Design the turning body of an outdoor camera unit, 100 a year. It carries a 9 kg head. Datum: upright axis and flat underside; mm.

- Below: two stacked tapered bearing cups, 47 diameter, 29.5 deep; cap on four M3, circle 57.
- Tilt axis: 123 up, 21 behind. Cups of 47 seat 52 right and 51.5 left of centre.
- Two worm drives, each on two M5, 24 apart: one 41 ahead of the upright axis, 24 up; one 41 below the tilt axis, 50 right. Both need ±0.5 adjustment.
- Open front, leaning back 21° from 58 ahead. Up that plane: cover, M4 at 128 × 148, centred at 96; circuit board, M3 at 103 × 34, centred at 143.
- Head arms turn 78 either side; a cross plate passes 72 above the tilt axis.
- Stop pin, 8 diameter, 34 from the tilt axis, reaches 71.8 left, 18° to 138° below rearward level; 680 N.

Three bearing seats, four drive pillars and a weathertight box in one piece call for a casting. At this volume that means sand, in A356, with seats, front face and holes milled.

One core forms the inside. Walls are 5 mm, but milling the underside flat leaves 4 mm of floor at the middle. The outside has 1.1° of draft toward both sides. The body is 148 mm wide, 4 mm clear of each arm.

Round each 47 mm cup stands a boss of 57 mm, so 5 mm of metal backs the bearing. Shoulders 3.5 to 4 mm thick behind the seats take the thrust.

The drives hang on 15 mm pillars. Their M5 screws pass 6.2 mm holes, which gives 0.6 mm each way to set the mesh. Between the front two and the boss of the upright bearing lie only 0.6 to 1.2 mm, and core sand that thin breaks off or burns in. So a web 14 mm wide fills each gap, up to 18 mm above the underside. Above it the boss is slimmer, and the sand is 6.7 mm thick.

The rear top corner is rounded by 64 mm almost about the tilt axis, so the cross plate clears it by about 5 mm.

The stop pin runs in an arc groove 2.6 mm deep. At its end 680 N presses on 8 × 2.2 mm: 39 N/mm².

CAD program (build123d, mm):

```python
"""Pan housing. The upright axis is z, and the flat underside lies at z = 634; x runs backward, y to the right."""

import functools
import math
from build123d import *

ADD = Mode.ADD
CUT = Mode.SUBTRACT
SIDES = (1, -1)
DRAFT = 1.1
FIT = 0.012  # on the diameter: how far the seat of a bearing cup is undersize (K6)


def polar(radius, count, start=0, centre=(0, 0)):
    """Points evenly spaced on a circle."""
    turns = [math.radians(start + 360 * k / count) for k in range(count)]
    return [(centre[0] + radius * math.cos(a), centre[1] + radius * math.sin(a)) for a in turns]


def grid(dx, dy, centre=(0, 0)):
    """The four corners of a rectangular pattern."""
    return [(centre[0] + s * dx / 2, centre[1] + t * dy / 2) for s in SIDES for t in SIDES]


def oblong(u0, u1, v0, v1, radius=0):
    return [(u0, v0, radius), (u1, v0, radius), (u1, v1, radius), (u0, v1, radius)]


TILT_RANGE = (-30, 90)
PAN_Z = 634
PAN_HALF = 74
PAN_WALL = 5
PAN_EDGE = 8
TILT_X = 21
TILT_Z = 757
PAN_KNEE, PAN_BROW, PAN_BEVEL, PAN_CROWN = (-76, 720), (-23, 822), (62, 55), 1
PAN_SIDE = [(PAN_KNEE[0], PAN_Z, 10), (68, PAN_Z, 12), (87, 688, 30), (87, PAN_BROW[1], 64), (*PAN_BROW, 52), (*PAN_KNEE, 14)]
SEAM_X = -58
SEAM_LEAN = 21
COVER_SCREWS = grid(128, 148, (0, 96))
SEAM = Plane((SEAM_X, 0, PAN_Z), x_dir=(0, -1, 0), z_dir=(-math.cos(math.radians(SEAM_LEAN)), 0, math.sin(math.radians(SEAM_LEAN))))
HEAD_BOARD_HOLES = grid(103, 34, (0, -7))
HEAD_BOARD_UP = 150
BOARD_POSTS = [(u, HEAD_BOARD_UP + v) for u, v in HEAD_BOARD_HOLES]
MODULE = 1.25
TEETH = 60
WORM_PITCH_D = 17
CENTRES = (MODULE * TEETH + WORM_PITCH_D) / 2
CARRIER_SEAT = 24
CARRIER_SCREWS = [(s * 12, -5) for s in SIDES]
PILLAR_WEB = (14, 18)  # width, and height above the underside
TAPER_D, TAPER_W, CUP_W, CUP_SPACER, CUP_SHOULDER, CAGE_ROOM, CUP_LEAD_IN = 47, 15, 11.5, 2, 42, 44, 1  # 32005 tapered roller bearing, with its abutments
PAN_CONE_Z, TILT_CUP_Y, CAP_SCREWS = PAN_Z + 1, 52, polar(28.5, 4, 45)
PAN_SEAT_Z = PAN_CONE_Z + TAPER_W + CUP_SPACER + CUP_W
CUP_SEAT = TAPER_D - FIT
STOP_R = 34
STOP_AT = -48
STOP_OVER = 1
STOP_DEEP = 2.6
STOP_PIN = (4, 8, 14)
TILT_SHIM = (25.1, 35, 0.5)
CARRIER_WELL = (11.5, 6)
TILT_CUPS = (TILT_CUP_Y, TILT_CUP_Y - TILT_SHIM[2])  # the left one makes room for the shim


def at_y(y):
    """A plane across y that is drawn in (x, z) and looks toward -y."""
    return Plane.XZ.offset(-y)


def at_z(z):
    return Plane.XY.offset(z)


def inset(corners, by, least=3):
    """A convex, counter-clockwise outline moved inward."""
    moved = []
    for before, here, after in zip(corners[-1:] + corners, corners, corners[1:] + corners):
        a, b = (Vector(*here[:2]) - Vector(*before[:2])).normalized(), (Vector(*after[:2]) - Vector(*here[:2])).normalized()
        way = Vector(-a.Y - b.Y, a.X + b.X) * (by / (1 + a.dot(b)))
        moved.append((here[0] + way.X, here[1] + way.Y, here[2] and max(here[2] - by, least)))
    return moved


def outline(corners, plane=Plane.XY):
    """A sketch through corners (u, v) or (u, v, radius)."""
    if sum(a[0] * b[1] - a[1] * b[0] for a, b in zip(corners, corners[1:] + corners)) < 0:
        corners = corners[::-1]
    with BuildSketch(plane) as sketch:
        Polygon(*[c[:2] for c in corners], align=None)
        for u, v, radius in (c for c in corners if len(c) > 2 and c[2]):
            fillet(sketch.vertices().sort_by_distance((u, v, 0))[0], radius)
    return sketch.sketch


def rounds(plane, points, d, length, mode=ADD):
    """Round bosses that stand on a plane; a negative length goes behind it."""
    with BuildSketch(plane) as sketch:
        with Locations(*points):
            Circle(d / 2)
    extrude(sketch.sketch, length, dir=plane.z_dir, mode=mode)


def holes(plane, points, d, depth):
    rounds(plane, points, d, depth, CUT)


def lead_ins(places, d, size):
    """Chamfers at the mouths of bores."""
    with Locations(*places):
        Cone(d / 2 - size, d / 2 + size, 2 * size, align=(Align.CENTER, Align.CENTER, Align.MAX), mode=CUT)


def disc(d, z0, z1, mode=ADD):
    rounds(at_z(z0), [(0, 0)], d, z1 - z0, mode)


def turned(profile, mode=ADD):
    """A profile of (radius, z) revolved about z."""
    revolve(outline(profile, Plane.XZ), Axis.Z, mode=mode)


def on(plane, points):
    """Places on a plane, with z along its normal."""
    return [plane.location * Pos(*p) for p in points]


def under(plane, points):
    """Places on a plane, with z against its normal."""
    return [place * Rot(180, 0, 0) for place in on(plane, points)]


@functools.cache
def pan_body(t=0):
    """The pan body's outside, or what lies t under it."""
    with BuildPart() as body:
        fall = (PAN_HALF - t) * math.tan(math.radians(DRAFT))
        loft([outline(inset(PAN_SIDE, t - PAN_CROWN), at_y(0)), outline(inset(PAN_SIDE, t - PAN_CROWN + fall), at_y(PAN_HALF - t))], ruled=True)
        fillet(body.edges().group_by(Axis.Y)[-1], PAN_EDGE - t)
        split(bisect_by=Plane(Pos(PAN_BEVEL[0], PAN_HALF, 0) * Rot(0, 0, PAN_BEVEL[1]) * Plane.YZ.location).offset(-t), keep=Keep.BOTTOM)
        mirror(about=Plane.XZ)
    return body.part


PAN_PILLARS = [(-CENTRES - v, u) for u, v in CARRIER_SCREWS]
TILT_PILLARS = [(TILT_X - u, TILT_Z - CENTRES - v) for u, v in CARRIER_SCREWS]


def pan_room():
    """The room inside the pan housing, round its bosses"""
    with BuildPart() as room:
        add(pan_body(PAN_WALL))
        turned([(0, PAN_Z), (35, PAN_Z), (34, PAN_Z + 12), (28.5, PAN_Z + 16), (28.5, PAN_SEAT_Z + 4), (0, PAN_SEAT_Z + 4)], CUT)
        holes(at_z(PAN_Z), PAN_PILLARS, 15, CARRIER_SEAT)
        for x, y in PAN_PILLARS:  # webs to the bearing boss, where the core would be too thin
            extrude(outline(oblong(x, 0, y - PILLAR_WEB[0] / 2, y + PILLAR_WEB[0] / 2), at_z(PAN_Z)), PILLAR_WEB[1], mode=CUT)
        holes(at_y(PAN_HALF), TILT_PILLARS, 15, CARRIER_SEAT)
        for s in SIDES:
            holes(at_y(s * PAN_HALF), [(TILT_X, TILT_Z)], TAPER_D + 10, s * (PAN_HALF - TILT_CUP_Y + 4))
        for u, v in COVER_SCREWS:
            out = math.copysign(6, u)
            extrude(outline(oblong(u + out - 11, u + out + 11, v - 5.5, v + 5.5, 5), SEAM.offset(3)), -17, mode=CUT)
    return room.part


def pan_core():
    """The room, less the posts on the bearing bosses that carry the head board"""
    with BuildPart() as core:
        add(pan_room())
        holes(SEAM.offset(3), BOARD_POSTS, 9, -16)
    return core.part


def stop_groove():
    """The arc in the left wall in which the tilt stop runs."""
    with BuildSketch(at_y(-PAN_HALF)) as groove:
        with BuildLine():
            path = CenterArc((TILT_X, TILT_Z), STOP_R, STOP_AT - TILT_RANGE[1] - STOP_OVER, TILT_RANGE[1] - TILT_RANGE[0] + 2 * STOP_OVER)
        SlotArc(path, STOP_PIN[1] + 1)
    return groove.sketch


def flanks(y, points):
    """Places at (x, z) on the right side and on the left, with z outward."""
    return under(at_y(y), points) + on(at_y(-y), points)


with BuildPart() as housing:
    add(pan_body())
    add(pan_core(), mode=CUT)
    split(bisect_by=SEAM, keep=Keep.BOTTOM)
    split(bisect_by=at_z(PAN_Z), keep=Keep.TOP)
    disc(CUP_SEAT, PAN_Z, PAN_SEAT_Z, CUT)
    disc(CAGE_ROOM, PAN_Z, PAN_SEAT_Z + 5, CUT)
    lead_ins(under(at_z(PAN_Z), [(0, 0)]) + flanks(PAN_HALF, [(TILT_X, TILT_Z)]), CUP_SEAT, CUP_LEAD_IN)
    holes(at_z(PAN_Z), CAP_SCREWS, 3, 8)
    holes(at_y(PAN_HALF), [(TILT_X, TILT_Z)], CUP_SHOULDER, 2 * PAN_HALF)
    for s, seat in zip(SIDES, TILT_CUPS):
        holes(at_y(s * PAN_HALF), [(TILT_X, TILT_Z)], CUP_SEAT, s * (PAN_HALF - seat))
    for plane, pillars in ((at_z(PAN_Z), PAN_PILLARS), (at_y(PAN_HALF), TILT_PILLARS)):
        holes(plane, pillars, 6.2, CARRIER_SEAT)  # oversize, to set the mesh
        holes(plane, pillars, *CARRIER_WELL)
    holes(SEAM, COVER_SCREWS, 4, -9)
    holes(SEAM, BOARD_POSTS, 3, -7.5)
    extrude(stop_groove(), STOP_DEEP, dir=(0, 1, 0), mode=CUT)

result = housing.part
```
